Two castors set how deep a robot's brush touches the ground, and each is adjusted by hand with a spanner. A castor hangs on a 20 mm round steel stem with a slot down each side, 8.2 mm wide and 3 mm deep. The stem must slide over 58 mm, clamp anywhere in that range, and neither turn nor drop out when loosened. Its guide is carried by a 30 mm steel box tube, which crosses the stem's line at 22° from square and offers a flat side. The wheel can press up with 400 N, as much as 86 mm off the stem at the guide's mouth. Wet grit is usual. Sixty guides a year.

The wheel's offset matters more than its weight: 400 N x 86 mm makes 34 N m, which tries to cock the stem. A long guide answers that. The sleeve is 70 mm long, three and a half stem diameters, and its bore of 20.2 mm lets a gritty stem still slide.

Outside it is 36 mm. The wall is then 7.9 mm thick, enough for a full M8 thread, so no nut has to be welded on. The tapped hole goes through one wall only, 15 mm above the lower end. Its bolt stands in the stem's slot: tight, it clamps; loose, it still keeps the stem from turning and from falling out.

The sleeve is bored from S355 tube and welded along the box tube's flat side. At its length it reaches past the sloping tube above and below, which leaves the clamp hole clear of the weld.

CAD program (CadQuery, mm):

```python
"""Castor sleeve, upright along z. Heights count from a datum on the brush head, 95 above the sleeve's top, so its lower end lies at z = -165."""

import cadquery as cq

CASTOR_SLEEVE_Z = (-165, -95)
STEM_D = 20
CASTOR_SLEEVE_D, CASTOR_SLEEVE_BORE_D = 36, STEM_D + 0.2
CLAMP_Z = -150

sleeve = (
    cq.Workplane("XY", origin=(0, 0, CASTOR_SLEEVE_Z[0]))
    .circle(CASTOR_SLEEVE_D / 2)
    .circle(CASTOR_SLEEVE_BORE_D / 2)
    .extrude(CASTOR_SLEEVE_Z[1] - CASTOR_SLEEVE_Z[0])
    .edges("%CIRCLE")
    .chamfer(0.5)
)

# clamp screw hole, through the +y wall only
clamp_hole = (
    cq.Workplane("XZ", origin=(0, 0, CLAMP_Z))
    .circle(8 / 2)
    .extrude(-(CASTOR_SLEEVE_D / 2 + 2))
)

result = sleeve.cut(clamp_hole)
```
